Between a welding robot's roll drive and its wrist fork sits a hollow link that turns with the roll axis.

Datum: the drive's front face, z forward. The drive centres the link on a spigot 117.9 mm across and 3 mm long. The fork's face is at z = 253 mm, with a 104 mm bore 4 mm deep. Both have twelve M5 threads on a 142 mm circle and a 5 mm pin on the same circle, 15° from the nearest thread; the two pins are in line. Screws go in from the link's side, with a 10 mm bit holder or a ball-ended driver.

A 20 mm torch cable runs through the middle. Round it, from z = 58 to 184 mm, five 5 mm leads lie in one loose turn about 60 mm across, which opens and closes as the axis turns 180° either way. Bending is 300 N m at the drive, twist 186 N m. It should be light. Quantity: 400 a year.

Two flanges and a hollow body with a wide middle can't be cut economically from a tube, so the link is an A356-T6 sand casting. It is moulded lying, with one core held at both ends. The ends are then turned and the flanges drilled in a jig.

The body is 132 mm across at its belly, with a 7 mm wall. That leaves 118 mm inside for the turn of leads to open. It can't be wider: the screws stand at 71 mm radius, and a 10 mm bit holder just passes a 66 mm belly. Toward the fork it narrows to 102 mm.

At this waist the section modulus is about 46,500 mm³, so even the full 300 N m gives only 6.5 MPa. The wall is there for stiffness and sound casting.

The flanges are 154 mm across and 10 mm thick. A 118 mm socket at the rear and a 103.9 mm spigot at the front centre the link, and a 5 mm pin hole in each flange sets its angle.

The model, in FreeCAD:

```python
"""Neck. z runs forward, and z = 0 lies 297 mm behind the drive's front face."""

import math
import FreeCAD as App
import Part
from FreeCAD import Vector

STOCK = 3  # left on the faces of castings that are machined
LEAD_IN = 0.5
BREAK = 0.35  # the cut edges that a hand meets are broken so much, where a piece is too large to tumble
CAST_SLIP = 0.07
CLEAR = {3: 3.4, 4: 4.5, 5: 5.5, 6: 6.6, 8: 9, 10: 11, 12: 13.5, 16: 17.5}


def polar(radius, angle):
    return radius * math.cos(math.radians(angle)), radius * math.sin(math.radians(angle))


def ring(circle, count, first=0):
    return [Vector(*polar(circle / 2, first + 360 * k / count), 0) for k in range(count)]


def lifted(places, height):
    return [place + Vector(0, 0, height) for place in places]


NECK_START, NECK_END, NECK_R, NECK_WAIST, NECK_WALL, NECK_FLANGE_R, NECK_FLANGE_T = 297, 550, 66, 51, 7, 77, 10
NECK_CIRCLE, NECK_SOCKET, NECK_SPIGOT, SPIGOT_L = 142, 118, 104, 3
NECK_SCREWS = ring(NECK_CIRCLE, 12, 15)  # a 10 mm bit holder passes the belly, and a ball-ended driver that leans 4 degrees the other flange
NECK_PIN = Vector(NECK_CIRCLE / 2, 0, 0)
NECK_PIN_D = 5


def half_section(profile):
    """A face to revolve about z, through corners (radius, height) or (radius, height, rounding).

    The first corner is always sharp.
    """
    corners = [Vector(c[0], 0, c[1]) for c in profile]
    edges = []
    last = corners[0]
    for k in range(1, len(corners)):
        corner = corners[k]
        if len(profile[k]) > 2:
            rounding = profile[k][2]
            back = (corners[k - 1] - corner).normalize()
            ahead = (corners[(k + 1) % len(corners)] - corner).normalize()
            half = back.getAngle(ahead) / 2
            start = corner + back * (rounding / math.tan(half))
            middle = corner + (back + ahead).normalize() * (rounding / math.sin(half) - rounding)
            end = corner + ahead * (rounding / math.tan(half))
            edges.append(Part.LineSegment(last, start).toShape())
            edges.append(Part.Arc(start, middle, end).toShape())
            last = end
        else:
            edges.append(Part.LineSegment(last, corner).toShape())
            last = corner
    edges.append(Part.LineSegment(last, corners[0]).toShape())
    return Part.Face(Part.Wire(edges))


def turned(profile):
    return half_section(profile).revolve(Vector(0, 0, 0), Vector(0, 0, 1), 360)


def drilled(d, depth):
    return Part.makeCylinder(d / 2, depth + 1, Vector(0, 0, -depth))


def cut(body, places, tool):
    return body.cut([tool.translated(place) for place in places])


def neck_outside():
    rear, front, r = NECK_START + NECK_FLANGE_T + STOCK, NECK_END - NECK_FLANGE_T - STOCK, NECK_FLANGE_R + STOCK
    return turned([(0, NECK_START - STOCK), (r, NECK_START - STOCK), (r, rear), (NECK_R - 2, rear + 1, 3), (NECK_R - 2, 330, 300), (NECK_R, 375, 600), (NECK_R, 452, 160), (NECK_WAIST, 504, 60),
                   (NECK_WAIST + 1, front - 2, 6), (r, front), (r, NECK_END + SPIGOT_L + STOCK), (0, NECK_END + SPIGOT_L + STOCK)])


def neck_core():
    r, waist = NECK_R - NECK_WALL, NECK_WAIST - NECK_WALL
    return turned([(0, NECK_START - STOCK), (r - 4, NECK_START - STOCK), (r - 3, 330, 300), (r, 375, 500), (r, 451, 150), (waist, 503, 60), (waist, NECK_END + SPIGOT_L + STOCK), (0, NECK_END + SPIGOT_L + STOCK)])


def neck_rim(start, end):
    """The corners of a flange's rim from one face to the other, with both edges broken."""
    edge = math.copysign(BREAK, end - start)
    return [(NECK_FLANGE_R - BREAK, start), (NECK_FLANGE_R, start + edge), (NECK_FLANGE_R, end - edge), (NECK_FLANGE_R - BREAK, end)]


rear, front = NECK_START + NECK_FLANGE_T, NECK_END - NECK_FLANGE_T
neck = neck_outside().cut(neck_core())
neck = neck.cut(turned([(0, 280), (90, 280), (90, rear + 8), (NECK_R - 1, rear + 8), (NECK_R - 1, rear), *neck_rim(rear, NECK_START), (NECK_SOCKET / 2 + LEAD_IN, NECK_START),
                        (NECK_SOCKET / 2, NECK_START + LEAD_IN), (NECK_SOCKET / 2, NECK_START + SPIGOT_L + 1), (0, NECK_START + SPIGOT_L + 1)]))
spigot = (NECK_SPIGOT - CAST_SLIP) / 2
neck = neck.cut(turned([(0, 570), (90, 570), (90, front - 8), (NECK_R - 2, front - 8), (NECK_R - 2, front), *neck_rim(front, NECK_END), (spigot, NECK_END),
                        (spigot, NECK_END + SPIGOT_L - LEAD_IN), (spigot - LEAD_IN, NECK_END + SPIGOT_L), (0, NECK_END + SPIGOT_L)]))
neck = neck.makeChamfer(BREAK, [e for e in neck.Edges if front - 8 < e.CenterOfMass.z < front - 1
                                and isinstance(e.Curve, Part.Circle) and abs(e.Curve.Radius - NECK_R + 2) < 0.01])
neck = cut(neck, lifted(NECK_SCREWS, rear), drilled(CLEAR[5], NECK_FLANGE_T + 1))
neck = cut(neck, lifted(NECK_SCREWS, NECK_END), drilled(CLEAR[5], NECK_FLANGE_T + 1))
neck = cut(neck, [NECK_PIN + Vector(0, 0, z) for z in (rear, NECK_END)], drilled(NECK_PIN_D, NECK_FLANGE_T + 1))

result = neck
Part.show(result)
```
